Twelve balloon nozzles wait on a carousel's deck. Each stands in a seat that must let it rise freely at launch.

Datum: the deck's top.
- Deck: 4 mm aluminium with a 45 mm hole. The seat should shift 2.5 mm to every side, so that the filling head can centre the nozzle, yet not lift out.
- Nozzle: a collar 38 mm across, its underside sloping up by 0.7 mm toward the rim. Below it a cone narrows from 30 to 14 mm over 75 mm, then comes a foot 20.2 mm across.
- The nozzle must leave upward, leaning in the wind, without catching. The balloon pulls with about 9 N: its 1.5 m³ of helium lift 15.5 N, and it weighs 7 N itself.
- Free room: 60 mm below the deck, 65 mm radius around.
- Rain and frost to -15 °C; no grease.
- 120 a year.

Sliding without grease in rain and frost points to acetal. At 120 a year the seat is turned from bar.

The body is 40 mm across, which gives the 2.5 mm of float in the 45 mm hole. A 64 mm flange, 5 mm thick, lies on the deck and covers the hole even when the seat is pushed aside. Under the deck a groove takes a standard 40 mm circlip, with a washer above it that hangs 0.3 mm clear, so the seat slides but stays in.

The bore is a 6° cone, some 0.35 mm larger in radius than the nozzle's. A few millimetres of rise free it all round. The top is dished to match the collar.

The danger is the foot, which comes up last. The throat is about 23.9 mm wide, and below it a bell mouth opens to 34 mm over 12 mm of length. It leads a leaning foot in, so no edge can hook it.

The model, in build123d:

```python
"""Nozzle seat."""

import math
from build123d import *

DECK_T = 4
NECK_D = 30
NOZZLE_CONE = 6
SEAT_D = 40
SEAT_FLANGE = (64, 5)
SEAT_L = 40
SEAT_WASHER_T, CIRCLIP, CIRCLIP_GROOVE = 2, (1.75, 4.4, 6), (37.5, 1.85)  # DIN 471 for 40: thickness, width, lugs


def tan(angle):
    return math.tan(math.radians(angle))


def polygon(points, radius=0):
    with BuildSketch() as shape:
        area = sum(a[0] * b[1] - a[1] * b[0] for a, b in zip(points, [*points[1:], points[0]]))
        Polygon(*(points if area > 0 else points[::-1]), align=None)
        if radius:
            fillet(shape.vertices(), radius)
    return shape.sketch


CIRCLIP_Z = -DECK_T - 0.3 - SEAT_WASHER_T - CIRCLIP[0]  # from the deck's top; the washer hangs clear of the deck


def seat_profile():
    """The nozzle's flange lies in its dished top. Its cone lets go of the nozzle at once, and under that a bell mouth leads the nozzle's foot in as it rises."""
    body, flange, over, groove, (wide, _, slope) = SEAT_D / 2, SEAT_FLANGE[0] / 2, SEAT_FLANGE[1], CIRCLIP_GROOVE[0] / 2, NOZZLE_FLANGE
    cone = lambda z: (NECK_D / 2 + 0.4 - (over - z) * tan(NOZZLE_CONE), z)
    low, high = CIRCLIP_Z, CIRCLIP_Z + CIRCLIP_GROOVE[1]
    return [(body - 3, -SEAT_L), (body - 1, -SEAT_L), (body, 1 - SEAT_L), (body, low), (groove, low), (groove, high), (body, high), (body, 0), (flange, 0), (flange, over),
            (NECK_D / 2 + wide, over), (NECK_D / 2 + wide / 4, over - 0.75 * slope), cone(over - 1.5), cone(12 - SEAT_L)]


NOZZLE_FLANGE = (4, 1.6, 0.7)
profile = seat_profile()

with BuildPart() as piece:
    revolve(Plane.XZ * polygon(profile), Axis.Z)

result = piece.part
```
